Joins a torch lifter to the end of the beam that carries it.

All positions from the middle of the beam's end face, x across, z up; mm.

- Beam end: 40 x 103, with M6 threads 20 deep at (-9, 38), (-9, -38) and (13.5, 0). Two 10 mm guide rods end flush at (-12, ±50) and must not creep out.
- Lifter: a flat back, 56 wide, from z -64 to 139, with M6 threads at x ±16, z 64 and 88. It must lie flat, and come off without loosening anything on the beam.
- Load: about 110 N, some 60 in front of the beam, plus knocks when the torch meets a tipped-up piece.
- Sparks and dust.
- 800 needed a year.

The lifter's threads sit above the beam, so the plate has to reach past the beam's top. It runs from z -54 to 100 and is as wide as the lifter, 56.

I use 10 mm 6061-T6, laser cut, then drilled and counterbored. The thickness comes from the three beam screws. Their 6 mm heads must sink below the face so the lifter lies flat, and 6.5 deep counterbores leave 3.5 of plate under them. The steady moment is only about 6.6 N m, so the rest is reserve for knocks.

The four lifter screws enter from behind, above the beam. The lower heads, at z 64, pass 4 over the guide rod's top. The lifter therefore comes off while the plate stays put.

The plate also overlaps the ends of both rods, and so keeps them in the beam.

CAD program (CadQuery, mm):

```python
"""Head plate."""

import cadquery as cq

CLEARANCE = {3: 3.4, 4: 4.5, 5: 5.5, 6: 6.6, 8: 9}
COUNTERBORE = {4: 8, 5: 10, 6: 11}
BEAM_PORTS = [(-9, 38), (-9, -38), (13.5, 0)]
HEAD_PLATE_T = 10
HEAD_PLATE_Z = (-54, 100)
LIFTER_DROP = 64
LIFTER_HALF = 28
MOUNT_SCREWS = [(x, z) for x in (-16, 16) for z in (128, 152)]

plate = (
    cq.Workplane("XZ", origin=(0, 0, sum(HEAD_PLATE_Z) / 2))
    .rect(2 * LIFTER_HALF, HEAD_PLATE_Z[1] - HEAD_PLATE_Z[0])
    .extrude(HEAD_PLATE_T)
    .edges("|Y")
    .fillet(3)
    .faces("<Y")
    .workplane(origin=(0, 0, 0))
    .pushPoints(BEAM_PORTS)
    .cboreHole(CLEARANCE[6], COUNTERBORE[6], 6.5)
    .pushPoints([(x, z - LIFTER_DROP) for x, z in MOUNT_SCREWS])
    .hole(CLEARANCE[6])
)

result = plate
```
